A survey drone carries a camera on top of a thin mast. Design the fitting between the two.

1. The mast is a tube, 14 mm outside and 12.8 mm inside, open at the top. The fitting is glued in for good.
2. The camera has a 1/4-20 UNC socket, 5.5 mm deep, in its flat base. It stands on an M6 washer 1.6 mm thick and 12 mm across, and is screwed on and off by hand.
3. The washer's seat is 12.4 mm above the mast's rim.
4. The camera weighs 115 g, with its middle 51 mm above its base. A hard landing loads it with 14 N downward and 7 N sideways.
5. It sits high at the aircraft's tail, so keep it light.
6. It is used outdoors in dry weather. Twelve are needed a year.

Everything here is round, so the fitting is turned in two chuckings from 6061 and anodised.

Below, a 12.5 mm plug goes 14 mm into the mast with 0.15 mm of glue all round. A 20 mm collar rests on the mast's rim. From it a 14 mm neck rises to the washer's seat.

The stud stands 6.1 mm above the seat. The washer takes 1.6 mm of that, so 4.5 mm enters the camera and cannot bottom in its 5.5 mm socket. A relief groove, 4.6 mm across and 2 mm long, lets the thread end cleanly. The washer covers most of it and gives the camera a flat face.

The groove is the weakest place. A sideways 7 N at 52 mm makes 0.36 N m there, or about 38 MPa, well below this alloy's yield. To save mass, a 10 mm hole is drilled 19 mm up from below, through the plug and into the collar.

The model, in build123d:

```python
"""Camera head."""

from build123d import *

BOND_GAP = 0.15
TUBE_WALL = 0.6
CAMERA_MAST_D = 14
CAMERA_HEAD_H = 12.4
UP = (Align.CENTER, Align.CENTER, Align.MIN)
DOWN = (Align.CENTER, Align.CENTER, Align.MAX)
FLIP = Rot(180, 0, 0)
WASHER = {5: (10, 5.3, 1), 6: (12, 6.4, 1.6)}  # ISO 7089
CAMERA_PLUG_D, CAMERA_PLUG_L, CAMERA_KNOB_D, CAMERA_KNOB_H, CAMERA_NECK_D = CAMERA_MAST_D - 2 * TUBE_WALL - 2 * BOND_GAP, 14, 20, 7, 14
CAMERA_BORE = (10, 19)  # it lightens the plug and the knob
CAMERA_STUD_D = 6.35
CAMERA_STUD_L = WASHER[6][2] + 4.5
CAMERA_RELIEF = (4.6, 2)
CAMERA_CHAMFER = 0.8

with BuildPart() as part:
    Cylinder(CAMERA_PLUG_D / 2, CAMERA_PLUG_L, align=DOWN)
    Cylinder(CAMERA_KNOB_D / 2, CAMERA_KNOB_H, align=UP)
    Cylinder(CAMERA_NECK_D / 2, CAMERA_HEAD_H, align=UP)
    with Locations((0, 0, CAMERA_HEAD_H)):
        Cylinder(CAMERA_RELIEF[0] / 2, CAMERA_RELIEF[1], align=UP)
    with Locations((0, 0, CAMERA_HEAD_H + CAMERA_RELIEF[1])):
        Cylinder(CAMERA_STUD_D / 2, CAMERA_STUD_L - CAMERA_RELIEF[1], align=UP)
    ends = part.edges().filter_by(GeomType.CIRCLE).group_by(Axis.Z)
    chamfer(ends[0] + ends[-1], CAMERA_CHAMFER)
    with Locations(Pos(0, 0, -CAMERA_PLUG_L) * FLIP):
        Hole(CAMERA_BORE[0] / 2, CAMERA_BORE[1])

result = part.part
```
